Between the skirt and the top shell of a robotic mower a gap runs round the nose. A trim band must close it against grass and splashes and look like a dark shadow line. Positions are in mm: x from the middle, y back from the rear axle, z above the ground.

- Below: the skirt's flat top flange, 18.4 wide. Its outer edge passes about (0,−467,120), (±142,−454,142), (±187,−423,155) and (±208,−292,169).
- Above: the shell, 3 thick. Its lower outer edge passes (0,−471,146), (±138,−460,150), (±195,−422,160) and (±211,−292,172).
- The flange has two 3.5 mm holes at (±42,−457.5) for screws from below.
- Behind the band six posts, 13 to 14 mm across, rise from the flange to carry the shell, at about (±81,−454), (±188,−385) and (±196,−300).
- The shell is lowered on afterwards, so the band must stand inside it.
- It carries no load but a brushing hand.
- Full sun and rain. 4,000 a year.

The gap is 26 mm high at the nose and only about 3 mm at the flanks, so the band is a curved strip that tapers along both sides. Glossy black ASA suits a visible part in full sun, and moulding gives the double curve in one piece.

The strip stands on the flange, just inside its edge, and follows its rise. Its top ends about 4 mm above the shell's lower edge, and behind it. No level view into the mower remains, nor one from above; only an eye near the ground, looking up, could see past the band's top. The shell can come down over the band without touching it.

It is 3 mm thick at the foot and tapers by 0.8° on each face, which lets the upper half of the mould lift off it. At the nose the top is 2.2 mm thick.

Two tabs with bosses 9 mm high take the screws from below, so none shows. The long ends have no screws: the flange carries them, the shell keeps them from springing outward, and the posts, about 0.2 mm behind them at the closest, from being pushed in.

The part in FreeCAD (millimetres):

```python
"""Nose band."""

import math

import FreeCAD as App
import Part
from FreeCAD import Vector

SIDES = (1, -1)


def both(points):
    """Each point and its mirror image across the middle."""
    return [(side * p[0], *p[1:]) for p in points for side in SIDES]


WALL = 3  # the strip at its foot
THIN = 2.5  # small mouldings
DRAFT = 1.5
SMALL = dict(pilot=2.3, boss=6)
PLAN = [(0, -478), (60, -477), (110, -473.5), (150, -465), (179, -452), (199, -431), (210, -402), (215.5, -370), (220.5, -322), (224, -255), (226, -180), (226, -110), (225, -45)]
SKIRT_TOP = [(0, 120), (88, 120), (104, 121.5), (122, 129), (146, 142.5), (172, 149.5), (215, 155), (255, 160), (315, 166), (390, 172), (470, 178), (545, 185), (600, 191)]
SKIRT_INSET = [(0, 3.7, 4.7, 11, 11.6), (100, 3.7, 4.9, 11, 11.6), (160, 4, 8.5, 13, 13.5), (215, 4.2, 11, 14.5, 15), (300, 4.2, 11, 14.5, 15.6), (400, 3.5, 11, 14.2, 16), (480, 5, 12.5, 15.5, 17), (600, 6, 14, 17, 18)]
BAND_TOP = [(0, 150), (60, 150), (120, 153), (175, 158), (225, 164), (260, 168), (315, 173.5), (390, 179)]
SKIRT_PLACES = [*range(0, 224, 14), 226, 244, 266, 292, 322, 354, 386, 416, 444, 470, 496, 524, 556, 590]
BAND_END = 360
BAND_SCREWS = both([(42, -457.5)])


def polar(radius, angle, x=0, y=0):
    return (x + radius * math.cos(math.radians(angle)), y + radius * math.sin(math.radians(angle)))


def lean(height, draft=DRAFT):
    return abs(height) * math.tan(math.radians(draft))


def ease(rows, at, column=1):
    """The value at a place, on a smooth curve through the rows that never overshoots them."""
    k = min(max(sum(r[0] <= at for r in rows) - 1, 0), len(rows) - 2)
    rates = [(b[column] - a[column]) / (b[0] - a[0]) for a, b in zip(rows, rows[1:])]
    slopes = [rates[0], *(2 * p * q / (p + q) if p * q > 0 else 0 for p, q in zip(rates, rates[1:])), rates[-1]]
    h = rows[k + 1][0] - rows[k][0]
    t = (at - rows[k][0]) / h
    return (1 + 2 * t) * (1 - t) ** 2 * rows[k][column] + t * (1 - t) ** 2 * h * slopes[k] + t * t * (3 - 2 * t) * rows[k + 1][column] + t * t * (t - 1) * h * slopes[k + 1]


def solid_of(faces):
    """The solid inside a closed skin of faces."""
    shell = Part.makeShell(faces)
    shell.sewShape()
    return Part.makeSolid(shell)


def rounded(width, length, radius, x, y, z):
    """A rectangle with round corners, about the given point."""
    centres = [(x + sx * (width / 2 - radius), y + sy * (length / 2 - radius)) for sx, sy in ((1, 1), (-1, 1), (-1, -1), (1, -1))]
    arcs = [[Vector(*polar(radius, 90 * k + a, *c), z) for a in (0, 45, 90)] for k, c in enumerate(centres)]
    edges = []
    for a, b in zip(arcs, arcs[1:] + arcs[:1]):
        edges += [Part.Arc(*a).toShape(), Part.LineSegment(a[2], b[0]).toShape()]
    return Part.Wire(edges)


def slab(width, length, radius, z0, z1, x, y):
    """A rounded block of the given size at z0 that narrows toward z1."""
    less = lean(z1 - z0)
    foot = rounded(width, length, radius, x, y, z0)
    top = rounded(width - 2 * less, length - 2 * less, radius - less, x, y, z1)
    return Part.makeLoft([foot, top], True, True)


plan_curve = Part.BSplineCurve()
plan_curve.interpolate([Vector(-x, y, 0) for x, y in PLAN[:0:-1]] + [Vector(x, y, 0) for x, y in PLAN])
plan = plan_curve.toShape()


def on_plan(place, inset, z):
    """The point that lies inset inside the skirt's plan, at a place along it; negative places are on the right flank."""
    at = plan.getParameterByLength(plan.Length / 2 + place)
    point, way = plan.valueAt(at), plan.tangentAt(at)
    return Vector(point.x - inset * way.y, point.y + inset * way.x, z)


def spline(points, parameters):
    curve = Part.BSplineCurve()
    curve.interpolate(Points=points, Parameters=parameters)
    return curve.toShape()


def swept(profile, places):
    """The solid that a changing profile of (inset, z) sweeps along the plan, from one flank to the other."""
    places = [float(s) for s in [-s for s in places[:0:-1]] + places]
    rows = [[on_plan(s, *corner) for corner in profile(abs(s))] for s in places]
    rails = [spline(list(rail), places) for rail in zip(*rows)]
    sides = [Part.makeRuledSurface(a, b) for a, b in zip(rails, rails[1:] + rails[:1])]
    ends = [Part.Face(Part.makePolygon(row + row[:1])) for row in (rows[0], rows[-1])]
    return solid_of(sides + ends)


def band_profile(s):
    inset, foot, top = ease(SKIRT_INSET, s, 4), ease(SKIRT_TOP, s) + 0.15, ease(BAND_TOP, s)
    return [(inset, foot), (inset + lean(top - foot, 0.8), top), (inset + WALL - lean(top - foot, 0.8), top), (inset + WALL, foot)]


shelf = SKIRT_TOP[0][1]
band = swept(band_profile, [s for s in SKIRT_PLACES if s < BAND_END])
for x, y in BAND_SCREWS:
    foot = Vector(x, y, shelf)
    radius = (SMALL["boss"] + 0.4) / 2
    boss = Part.makeCone(radius, radius - lean(9, 1), 9, foot)
    band = band.multiFuse([slab(10, 12, 1.5, shelf, shelf + THIN, x, y - 1.5), boss]).removeSplitter()
    band = band.cut(Part.makeCylinder(SMALL["pilot"] / 2, 7.5, foot))

result = band
Part.show(result)
```
